This part joins a bought fan to the back of a filter tray and leads air from the whole filter, 160 × 154 mm, to the fan at 90 m³/h.

Depths run into the cabinet. The tray's socket is 172 mm square with a ledge at 18. Screws, 2.9 × 9.5 mm, come from the front on a 152 mm square, through seats whose backs lie at 19.6. The ledge has windows 10 mm wide at x ±82 to ±85.4, y +46 and −52. Cover them with the terminals at the top or, seen from inside the cabinet, at the left.

The fan is 119 mm square with a 113 mm bore and M4 screws on a 105 mm square. It may be turned over; its earth screw then stands 4.75 mm proud toward you, at x −39, y 55. Its seat may lie at 55 at most.

Carry a terminal strip (two 2.2 × 13 screws, 8 mm apart) and a tie for the supply cable, all within 176 mm square. UL 94 V-0, 55 °C; 20,000 yearly.

If the fan sat on the filter, air would cross little more than its 113 mm bore. A funnel lets the whole opening work. It narrows from 167 to 124 mm over 20 mm and puts the fan's seat at 46.

ABS V0 in an open-and-shut mould suits the shape, with walls mostly 2 mm thick. The skirt is 170.8 mm square, 0.6 mm clear on each side of the socket. Four bosses inside take the screws from the front.

A 3 mm lip, 120.6 mm inside, locates the fan, and four taller tabs guide it in. A trough 5.3 mm deep in the seat clears the earth screw when the fan is turned.

Eight pads, 12 mm wide, cover the windows in both positions asked for. The four along the top and bottom walls serve with the terminals at the left, and lie at x 46 and −52. At x 52 and −46 they would sit 6 mm off, and each window would stay open over 5 of its 10 mm, where unfiltered air can slip through. Two posts carry the terminal strip, cored from both ends. The core reaches the tie bridges through the funnel and leaves a small hole under each, which lets some cabinet air back in.

The part in FreeCAD (millimetres):

```python
"""Fan carrier."""

import math

import FreeCAD as App
import Part
from FreeCAD import Vector

WALL = 2
DRAFT = 1
RIB_DRAFT = 0.5
SHUT_DRAFT = 3  # where the mould's halves meet
TRAY_DEPTH = 26
TRAY_R = 2
GRID_BACK = 18
SOCKET = 172  # takes the carrier
CUP_SQUARE = 152
CUP_SEAT = 17.6
CUP_BACK = CUP_SEAT + WALL
HOOK_YS = (46, -52)  # heights of the windows in the tray's ledge
HOOK_W = 8
CATCH_WINDOW, WINDOW_X = (3.4, HOOK_W + 2), 83.7  # a window's size, and how far out its middle lies
FAN_SQUARE = 105
FAN_RIB_X = 39
EARTH_AT = (-FAN_RIB_X, 55)
SKIRT, SKIRT_FRONT = SOCKET - 1.2, GRID_BACK  # seats on the ledge, and leaves room for the gate's scar
FUNNEL_WIDE, FUNNEL_NARROW = 167, 124
FAN_SEAT, AIR_HOLE = 46, 116
LIP_H, LIP_INSIDE = 3, 120.6  # takes frames of 119 to 120
TAB_Y, TAB_W, TAB_H = 29, 10, 6  # guide the fan in
WELL_W, WELL_DEPTH, WELL_WALL = 10, 5.3, 1.6  # takes the earth screw when the fan is turned over to blow outward
BOSS_D, BOSS_PILOT = 6.4, 2.3
STRIP_Y, STRIP_Z = 74.5, 47  # two posts carry the terminal strip; its wires run along the fan's side
POST_D, POST_HOLE, POST_PILOT, POST_CORE = 5.6, 1.7, 7.4, 2.4
COVER_IN = 81.2  # pads in the skirt cover the ledge's windows
TIE_X, TIE_W, TIE_EYE, TIE_T, TIE_TOP = 54, 10, 6, 3, 44  # a bridge on each side for the tie round the supply cable
POLE_PITCH = 8
FAN_SCREW = (4, 16, 8, 3.1)  # through the carrier and the fan's flange, into a lock nut
CARRIER_SCREW = (2.9, 9.5, 5.5, 2.4)
SCREW_PLAY = 0.7  # in a moulded clearance hole

Z = Vector(0, 0, 1)


def rounded_outline(width, height, radius, z):
    x, y = width / 2 - radius, height / 2 - radius
    arcs = [Part.makeCircle(radius, Vector(cx, cy, z), Z, angle, angle + 90)
            for cx, cy, angle in ((x, y, 0), (-x, y, 90), (-x, -y, 180), (x, -y, 270))]
    edges = []
    for arc, following in zip(arcs, arcs[1:] + arcs[:1]):
        edges += [arc, Part.makeLine(arc.Vertexes[-1].Point, following.Vertexes[0].Point)]
    return Part.Wire(edges)


def drafted(width, height, start, end, angle=DRAFT, radius=0, at=(0, 0)):
    """A block of this size at depth start, which narrows toward depth end."""
    inset = (end - start) * math.tan(math.radians(angle))
    if radius:
        block = Part.makeLoft([rounded_outline(width, height, radius, start),
                               rounded_outline(width - 2 * inset, height - 2 * inset, radius - inset, end)],
                              True, True)
    else:
        x, y = width / 2, height / 2
        # A wedge tapers along Y, so it is stood up
        block = Part.makeWedge(-x, start, -y, -y + inset, -x + inset, x, end, y, y - inset, x - inset)
        block.rotate(Vector(0, 0, 0), Vector(1, 0, 0), 90)
    return block.translated(Vector(at[0], at[1], 0))


def frustum(wide, start, narrow, end):
    """A four-sided funnel between two squares."""
    return drafted(wide, wide, start, end, math.degrees(math.atan2((wide - narrow) / 2, end - start)))


def pins(points, diameter, start, end, angle=DRAFT):
    """Round pins of this diameter at depth start, which narrow toward depth end."""
    height = abs(end - start)
    tip = diameter / 2 - height * math.tan(math.radians(angle))
    return [Part.makeCone(diameter / 2, tip, height, Vector(x, y, start), Vector(0, 0, end - start))
            for x, y in points]


def corners(square):
    return [(x * square / 2, y * square / 2) for x, y in ((1, 1), (-1, 1), (-1, -1), (1, -1))]


HOOKS = [App.Placement(Vector(0, y, 0), App.Rotation(Z, turn)) for turn in (0, 180) for y in HOOK_YS]
POSTS = [(0, STRIP_Y + side * POLE_PITCH / 2) for side in (-1, 1)]
TIES = [(side * TIE_X, STRIP_Y) for side in (-1, 1)]


def earth_well(wall=0):
    """A trough in the fan's seat, open toward the terminal's side; with wall, the plastic round it too."""
    width, length = WELL_W + 2 * wall, 3 * WELL_W + 2 * wall
    length = 3 * WELL_W if not wall else 3 * width - 4 * wall
    length = 3 * WELL_W
    return drafted(width, length, FAN_SEAT - WELL_DEPTH - wall, FAN_SEAT + LIP_H, -DRAFT, width / 2 - 0.5,
                   at=(EARTH_AT[0], EARTH_AT[1] + (length - width) / 2))


def tie_eyes():
    """The room under each tie bridge; the core reaches it through the funnel."""
    return [drafted(TIE_EYE, TIE_T + 1, TRAY_DEPTH + TIE_T, TIE_TOP - TIE_T, SHUT_DRAFT, at=at) for at in TIES]


def funnel_room():
    slope = (FUNNEL_WIDE - FUNNEL_NARROW) / 2 / (FAN_SEAT - TRAY_DEPTH)
    inside = FUNNEL_NARROW - 2 * WALL * math.hypot(1, slope)
    room = frustum(inside + 2 * slope * (FAN_SEAT - SKIRT_FRONT), SKIRT_FRONT, inside + 2 * slope * WALL, FAN_SEAT - WALL)
    room = room.common(drafted(SKIRT - 2 * WALL, SKIRT - 2 * WALL, SKIRT_FRONT, FAN_SEAT))
    room = room.makeFillet(WALL / 2, [e for e in room.Edges if e.CenterOfMass.z > SKIRT_FRONT + 1])
    return room.cut(earth_well(WELL_WALL))


room = funnel_room()
lip_t = (FUNNEL_NARROW - LIP_INSIDE) / 2
tab = drafted(lip_t, TAB_W, FAN_SEAT, FAN_SEAT + TAB_H)
cover = drafted(2 * (WINDOW_X - COVER_IN), CATCH_WINDOW[1] + WALL, SKIRT_FRONT, FAN_SEAT, -DRAFT, at=(WINDOW_X, 0))
bosses = pins(corners(CUP_SQUARE), BOSS_D, CUP_BACK, FAN_SEAT, -DRAFT)
for turn in (0, -90):  # for terminals at the top, and at the left as seen from inside the cabinet
    side = App.Placement(Vector(0, 0, 0), App.Rotation(Z, turn))
    bosses += [cover.transformed((side * hook).toMatrix()) for hook in HOOKS]

# Skirt and funnel
carrier = drafted(SKIRT, SKIRT, SKIRT_FRONT, TRAY_DEPTH, radius=TRAY_R)
carrier = carrier.fuse(frustum(FUNNEL_WIDE, TRAY_DEPTH, FUNNEL_NARROW, FAN_SEAT))
# Lip and tabs round the fan
carrier = carrier.fuse(drafted(FUNNEL_NARROW, FUNNEL_NARROW, FAN_SEAT, FAN_SEAT + LIP_H))
carrier = carrier.cut(drafted(LIP_INSIDE, LIP_INSIDE, FAN_SEAT, FAN_SEAT + LIP_H, -DRAFT))
carrier = carrier.multiFuse([tab.translated(Vector(x * (LIP_INSIDE + lip_t) / 2, y * TAB_Y, 0))
                             for x in (-1, 1) for y in (-1, 1)]).removeSplitter()
carrier = carrier.cut(earth_well())
# Posts of the terminal strip, cored from both ends
carrier = carrier.multiFuse(pins(POSTS, POST_D, TRAY_DEPTH, STRIP_Z))
carrier = carrier.cut(pins(POSTS, POST_CORE, TRAY_DEPTH, STRIP_Z - POST_PILOT - WALL))
carrier = carrier.cut(pins(POSTS, POST_HOLE, STRIP_Z, STRIP_Z - POST_PILOT, RIB_DRAFT))
# Bridges for the cable tie
carrier = carrier.multiFuse([drafted(TIE_W, TIE_T, TRAY_DEPTH, TIE_TOP, at=at) for at in TIES])
carrier = carrier.cut(tie_eyes())
# The funnel's room, with the pads and the bosses for the screws from the base
carrier = carrier.cut(room.cut(bosses))
carrier = carrier.cut(pins(corners(CUP_SQUARE), BOSS_PILOT, CUP_BACK, CUP_BACK + CARRIER_SCREW[1] - WALL + 0.8, RIB_DRAFT))
# Air hole and screw holes of a 120 class fan
holes = [Part.makeCylinder(AIR_HOLE / 2, WALL, Vector(0, 0, FAN_SEAT - WALL))]
holes += [Part.makeCylinder((FAN_SCREW[0] + SCREW_PLAY) / 2, WALL, Vector(x, y, FAN_SEAT - WALL))
          for x, y in corners(FAN_SQUARE)]
carrier = carrier.cut(holes)

result = carrier.removeSplitter()
Part.show(result)
```
